In an oil-filled tap changer, each phase's current leaves a copper ring through one terminal in the cylinder wall. This part joins ring and terminal. Radii are from the cylinder's axis, heights from the ring's mid-plane.

- Ring: 10 mm thick, outer radius 175 mm, rolled from bar and so not exactly round. Its two ends meet here and must be held together.
- Cylinder bore: radius 190 mm. Ring and part are lowered in together from above.
- Terminal stem: 19.9 mm shank, running radially 22 mm above the mid-plane. Its head bears outward at radius 180 mm and has level flats 23.9 mm apart. It must not turn while an M20 nut is tightened outside.
- Moving fingers sweep out to radius 168.2 mm.
- 350 A continuous, 5 kA for 3 s, in oil at up to 100 °C.
- 900 a year.

The post has to grip the ring, hold the stem's head and slide down the bore. At 900 a year it is milled from copper bar, which needs no tooling, then brazed to the ring and silver-plated.

The lower end has a slot 10.1 mm wide that takes both ends of the ring, so one braze closes the ring and joins the post. The slot's floor lies at radius 175.5 mm, 0.5 mm behind the ring, which takes up the ring's error. The outer end is rounded to radius 189.8 mm and clears the bore by 0.2 mm. The inner end stops at 169.5 mm, 1.3 mm from the fingers.

Above the ring the post steps back to radius 180 mm, where the stem's head bears round a 20.5 mm hole. The step lies 0.05 mm under the head's lower flat and keeps it from turning.

Just above the step the section is about 32 × 9.5 = 300 mm², so 350 A makes 1.2 A/mm².

The model, in CadQuery:

```python
"""Terminal post. z points away from the cylinder's axis and is 0 at radius 200; x points down from the ring's mid-plane."""

import cadquery as cq

TUBE_R = 200
BORE_R = 190
OUTLET_RISE = 22
STEM_D = 20
OUTLET_W = 32
OUTLET_SEAT_R = 180
OUTLET_HEAD_D = 30
OUTLET_FLATS = 24
CONTACT_OUT = 175
CONTACT_T = 10
POST_R = 169.5
POST_FLOOR = CONTACT_OUT + 0.5
POST_END = BORE_R - 0.2


def fork(body, floor):
    """The slot that is brazed over the ring"""
    slot = cq.Workplane("XY", origin=(0, 0, floor - TUBE_R)).rect(CONTACT_T + 0.1, 40).extrude(-20)
    return body.cut(slot)


def post_ends(body):
    """The slot for the ring, and the rounded end that lies on the wall."""
    wall = cq.Workplane("YZ", origin=(0, 0, -TUBE_R)).circle(POST_END).extrude(TUBE_R / 2, both=True)
    return fork(body, POST_FLOOR).intersect(wall)


step, top, inner, seat = OUTLET_RISE - OUTLET_FLATS / 2, -OUTLET_RISE - OUTLET_W / 2, POST_R - TUBE_R, OUTLET_SEAT_R - TUBE_R
post = (
    cq.Workplane("XZ")
    .polyline([(step, inner), (step, 0), (top, 0), (top, seat), (-step, seat), (-step, inner)])
    .close()
    .extrude(OUTLET_W / 2, both=True)
    .edges("|Z")
    .edges("<X")
    .fillet(OUTLET_HEAD_D / 2)
)
stem_hole = cq.Workplane("XY").center(-OUTLET_RISE, 0).circle((STEM_D + 0.5) / 2).extrude(seat)

result = post_ends(post).cut(stem_hole)
```
